This is the fixed housing under a vibrating parts tray. Datum: centre of its underside; x runs forward.

- It stands on a 12 mm plinth, 256 x 168, held by M5 screws at (±60, ±74).
- Four 36 mm coils stand inside at (±100, ±62), each with an M5 screw from below. Each pushes with 10 N, up to 99 times a second.
- The tray's frame, 280 x 192, floats 53 up. Its edges can dip by 2.4.
- A circuit board on M3 posts at (-27 and 67, ±35) must be reachable from the front.
- A connector panel goes on the left in one feeder and on the right in the other: M4 screws at x -35, 51 and 105, 30 up; a 12 mm socket at x -74, 36 up.
- Room: 160 behind, 174 ahead, 99 to each side.
- 300 a year, one design for both feeders.

One folded box can carry the coils and keep stray parts off the electronics. I use 2 mm 5052 aluminium, which bends without cracking, and anodise it.

The box matches the tray frame's 280 × 192 mm. Its walls are 50 mm high, which leaves 0.6 mm under the frame at its lowest. The corners are folded with 0.4 mm gaps and not welded.

The coils shake the floor, but each is only 42 mm from a hold-down screw. A front opening of 116 × 22 mm gives access to the board, with M3 nuts beside it for a hatch.

Both long walls have the same holes for the connector panel, so a single cut pattern serves left and right. On the wall without the panel, though, one 13 mm hole and three of 5.4 mm would let stray parts in. Before the feeder is assembled, a 210 × 25 mm strip of polyester tape is stuck over them from inside. Centred on the holes, which spread over 188 × 15 mm, it overlaps them by nearly 5 mm. The program draws the tape on the +y wall, for the feeder with its panel at -y; for the other feeder, PANEL_SIDE = 1 moves it across, and the sheet stays the same. Panel, hatch and board posts use clinched hardware, because 2 mm sheet holds little thread.

The part in build123d (millimetres):

```python
"""Feeder pan."""

from build123d import *

CLEAR = {3: 3.4, 4: 4.5, 5: 5.5, 6: 6.6, 8: 9}
CLINCH_HOLE = {3: 4.2, 4: 5.4, 5: 6.4}
SHEET = 2
DECK_Z = 56
DUCT_Z = 104
FEEDER = (280, 192)
PLINTH = (256, 168, 12)
PAN_HEIGHT = 50
PAN_Z = DECK_Z + PLINTH[2]
LIT_X = 20
FEEDER_SCREWS = [(x, y) for x in (-60, 60) for y in (-74, 74)]
COIL_X, COIL_SPAN = 0, (200, 124)  # coils and springs stand evenly round the trays' centre of mass
COILS = [(COIL_X + a * COIL_SPAN[0] / 2, b * COIL_SPAN[1] / 2) for a in (-1, 1) for b in (-1, 1)]
COIL_BOARD_HOLES = (94, 70)
PANEL_Z = DUCT_Z
PANEL_SOCKET = -74
PANEL_SCREWS = [(-35, -6), (51, -6), (105, -6)]
PANEL_SIDE = -1  # the wall with the connector panel; 1 in the other feeder
TAPE, TAPE_AT = (210, 25, 0.1), (14, 35)  # polyester, over the other wall's open holes
HATCH_Z = PAN_Z + 28
HATCH_WAY = (116, 22)
HATCH_SCREWS = (-70, 70)
FRONT, BACK, FAR, NEAR, UP, DOWN = (Vector(v) for v in ((1, 0, 0), (-1, 0, 0), (0, 1, 0), (0, -1, 0), (0, 0, 1), (0, 0, -1)))
STANDING = (Align.CENTER, Align.CENTER, Align.MIN)
CUT = Mode.SUBTRACT


def aimed(spot, way):
    """A place whose z points along way."""
    return Location(Plane(Vector(spot), z_dir=way))


def corners(size):
    return [(a * size[0] / 2, b * size[1] / 2) for a in (-1, 1) for b in (-1, 1)]


def outline(points, mode=Mode.ADD):
    """Adds a polygon of (x, y) or (x, y, corner radius) to the sketch."""
    area = sum(a[0] * b[1] - a[1] * b[0] for a, b in zip(points, points[1:] + points[:1]))
    points = points if area > 0 else points[::-1]
    face = Face(Wire.make_polygon([p[:2] for p in points]))
    for p in points:
        if len(p) > 2 and p[2]:
            face = face.fillet_2d(p[2], [face.vertices().sort_by_distance((*p[:2], 0))[0]])
    add(face, mode=mode)


def folded(plane, path, sheet, start, end):
    """Adds sheet that lies left of path, bent at an inner radius of one thickness, from start to end along the plane's normal."""
    ways = [(Vector(b) - Vector(a)).normalized() for a, b in zip(path, path[1:])]
    right, left = [], []
    for point, a, b in zip(path, ways[:1] + ways, ways + ways[-1:]):
        turn = round(a.cross(b).Z, 6)
        inner = Vector(point) + UP.cross(a + b) * (sheet / (1 + a.dot(b)))
        right.append((*point, sheet * (2 if turn > 0 else 1 if turn else 0)))
        left.append((inner.X, inner.Y, sheet * (1 if turn > 0 else 2 if turn else 0)))
    with BuildSketch(plane.offset(start)) as section:
        outline(right + left[::-1])
    extrude(section.sketch, end - start, dir=plane.z_dir)


def block(x, y, z, mode=Mode.ADD):
    with Locations((min(x), min(y), min(z))):
        Box(*(abs(b - a) for a, b in (x, y, z)), align=(Align.MIN,) * 3, mode=mode)


def pad(plane, centre, size, height, radius=0, mode=Mode.ADD):
    """Adds or cuts a rectangle with rounded corners, from the plane along its normal."""
    with BuildSketch(plane) as section:
        with Locations(centre):
            RectangleRounded(*size, radius) if radius else Rectangle(*size)
    extrude(section.sketch, height, dir=plane.z_dir, mode=mode)


def peg(spots, way, d, length, mode=Mode.ADD):
    with Locations(*(aimed(spot, way) for spot in spots)):
        Cylinder(d / 2, length, align=STANDING, mode=mode)


def bore(spots, way, d, depth, lead=0):
    """Holes from the spots along way, with a lead-in chamfer."""
    peg(spots, way, d, depth, CUT)
    if lead:
        with Locations(*(aimed(spot, way) for spot in spots)):
            Cone(d / 2 + lead, d / 2, lead, align=STANDING, mode=CUT)


def level(spots, z):
    return [(x, y, z) for x, y in spots]


def sideways(spots, y):
    return [(x, y, z) for x, z in spots]


def moved(spots, dx, dy):
    return [(x + dx, y + dy) for x, y in spots]


LENGTHWAYS = Plane.YZ  # its sketches are (y, z), and run toward the front
CROSSWAYS = Plane.XZ  # its sketches are (x, z), and run toward the near side

x, y, edge = FEEDER[0] / 2, FEEDER[1] / 2, 2 * SHEET + 1
holes = PANEL_Z - PAN_Z
with BuildPart() as pan:
    folded(LENGTHWAYS, [(-y, PAN_HEIGHT), (-y, 0), (y, 0), (y, PAN_HEIGHT)], SHEET, edge - x, x - edge)
    folded(CROSSWAYS, [(-x, PAN_HEIGHT), (-x, 0), (x, 0), (x, PAN_HEIGHT)], SHEET, edge - y, y - edge)
    for side in (-1, 1):
        block((-x, x), (side * y, side * (y - SHEET)), (edge, PAN_HEIGHT))
        block((side * x, side * (x - SHEET)), (SHEET + 0.4 - y, y - SHEET - 0.4), (edge, PAN_HEIGHT))
        bore(sideways(moved(PANEL_SCREWS, 0, holes), side * y), NEAR * side, CLINCH_HOLE[4], SHEET)
        bore([(PANEL_SOCKET, side * y, holes)], NEAR * side, 13, SHEET)  # on the wall without a panel, tape covers all four holes from inside
    pad(CROSSWAYS.offset(PANEL_SIDE * (y - SHEET)), TAPE_AT, TAPE[:2], -PANEL_SIDE * TAPE[2])  # the tape, stuck on after anodising and no part of the cut pattern
    pad(LENGTHWAYS.offset(x), (0, HATCH_Z - PAN_Z), HATCH_WAY, -SHEET, 5, CUT)
    bore([(x, along, HATCH_Z - PAN_Z) for along in HATCH_SCREWS], BACK, CLINCH_HOLE[3], SHEET)
    bore(level(FEEDER_SCREWS + COILS, 0), UP, CLEAR[5], SHEET)
    bore(level(moved(corners(COIL_BOARD_HOLES), LIT_X, 0), 0), UP, CLINCH_HOLE[3], SHEET)

result = pan.part
```
